A welding torch hangs below a ring on the robot's last axis, with its cable coming down through the middle. This part connects the two. Origin: ring's lower face, on the axis; x forward, z up.

- Ring: 5.5 mm holes at (−32.5, 0) and (−24.5, ±9.5), with screws from above; holes for 4 mm pins at (−33, ±10).
- The ring's own M6 screws, at (±22.3, ±22.3), heads 10 across, must stay reachable from below.
- Torch: insulated shank 28 across, gripped from z −34 to −60. A 34 mm collar stops below that. A key 5 wide and 8 high, reaching 16.5 from the axis towards −x, sets its angle.
- Above the grip, the torch's socket is 34 across.
- A separate front clamp closes on the shank with two M4 screws at y ±18.5, z −47.
- A 100 N knock at the wire tip, 291 below the ring, mustn't bend it.
- 1,000 yearly.

The axis itself belongs to the cable, so the torch has to hang from a post at one side. I mill post and saddle from one block of 6061-T6 and anodise it. A single piece keeps the torch's position from depending on another joint.

The post is 19 × 30. Its front face stands 19 from the axis and clears the socket by 2 mm. Its sides are cut back to ±15, so a key passes straight up to the ring's M6 screws. The 100 N knock brings 29 N·m, about 18 MPa at the section with the screw holes, which is far below yield.

Below, the block widens to 48 for a half-round saddle of 28 and two ears with M4 threads for the clamp. It stops 0.5 short of the axis, so the clamp grips before the halves meet. A 5 mm notch takes the torch's key.

Two pressed pins fix the position on the ring, and three M5 screws only clamp.

CAD program (CadQuery, mm):

```python
"""Torch holder. The origin lies on the axis, 90 above the ring's lower face: that face is at z = -90 here."""

import math
import cadquery as cq

LEAD = 0.5  # lead-in chamfer
GRIP = 0.02  # interference of a bearing ring or a small dowel that is pressed in
PIN_ROOM = 0.2  # beyond each end of a diamond pin, and short of the drill's point: its blind holes trap it
PITCH = 0.8  # M5


def drilled(spots, top, *steps):
    """Blind holes down from the level top: steps of (diameter, level), then the drill's point."""
    profile, level = [(0, top)], top
    for d, bottom in steps:
        profile += [(d / 2, level), (d / 2, bottom)]
        level = bottom
    profile.append((0, level - d / 2 * math.tan(math.radians(20))))
    room = cq.Workplane("XZ").polyline(profile).close().revolve(360, (0, 0, 0), (0, 1, 0)).val()
    return cq.Workplane("XY").pushPoints(spots).eachpoint(lambda loc: room.moved(loc))


RING_END, POST_SCREWS = -90, [(-32.5, 0), (-24.5, -9.5), (-24.5, 9.5)]
POST_DOWELS, DOWEL_D, DOWEL_LENGTH = [(-33, -10), (-33, 10)], 4, 12  # the holder's two pins
TORCH_D, CLAMP_TOP, CLAMP_END, CLAMP_GAP, CLAMP_HALF = 28, -124, -150, 0.5, 24
POST_BACK = -38
POST_FRONT = -19
POST_HALF = 15
CLAMP_EARS = -13
TORCH_KEY, KEY_REACH, KEY_LENGTH = 5, 17, 8  # the torch's collar stops under the clamp, and its key clocks it
CLAMP_SCREWS = [(y, (CLAMP_TOP + CLAMP_END) / 2) for y in (-18.5, 18.5)]

# post, and the clamp with its ears
holder = (
    cq.Workplane("XY", origin=(0, 0, CLAMP_END))
    .polyline([
        (POST_BACK, -POST_HALF),
        (CLAMP_EARS, -POST_HALF),
        (CLAMP_EARS, -CLAMP_HALF),
        (-CLAMP_GAP, -CLAMP_HALF),
        (-CLAMP_GAP, CLAMP_HALF),
        (CLAMP_EARS, CLAMP_HALF),
        (CLAMP_EARS, POST_HALF),
        (POST_BACK, POST_HALF),
    ])
    .close()
    .extrude(CLAMP_TOP - CLAMP_END)
)
post = (
    cq.Workplane("XY", origin=((POST_BACK + POST_FRONT) / 2, 0, CLAMP_END))
    .rect(POST_FRONT - POST_BACK, 2 * POST_HALF)
    .extrude(RING_END - CLAMP_END)
)
holder = holder.union(post)

# saddle for the torch
saddle = (
    cq.Workplane("XZ")
    .polyline([
        (0, CLAMP_END),
        (TORCH_D / 2 + LEAD, CLAMP_END),
        (TORCH_D / 2, CLAMP_END + LEAD),
        (TORCH_D / 2, CLAMP_TOP + 1),
        (0, CLAMP_TOP + 1),
    ])
    .close()
    .revolve(360, (0, 0, 0), (0, 1, 0))
)
holder = holder.cut(saddle)

# notch for the torch's key
key_end = 3 - TORCH_D / 2
notch = (
    cq.Workplane("XY", origin=((key_end - KEY_REACH) / 2, 0, CLAMP_END))
    .slot2D(key_end + KEY_REACH + TORCH_KEY, TORCH_KEY)
    .extrude(KEY_LENGTH + 1)
)
holder = holder.cut(notch)

# clamp screws
clamp_screws = (
    cq.Workplane("YZ", origin=(CLAMP_EARS, 0, 0))
    .pushPoints(CLAMP_SCREWS)
    .circle(4 / 2)
    .extrude(-CLAMP_GAP - CLAMP_EARS)
)
holder = holder.cut(clamp_screws)

# holder screws: the drill goes on below the blind thread
thread_end = RING_END - 14
holder = holder.cut(drilled(POST_SCREWS, RING_END, (5, thread_end), (5 - PITCH, thread_end - 2 * PITCH - 0.5)))

# holder dowels
holder = holder.cut(drilled(POST_DOWELS, RING_END, (DOWEL_D - GRIP, RING_END - DOWEL_LENGTH / 2 - PIN_ROOM)))

result = holder
```
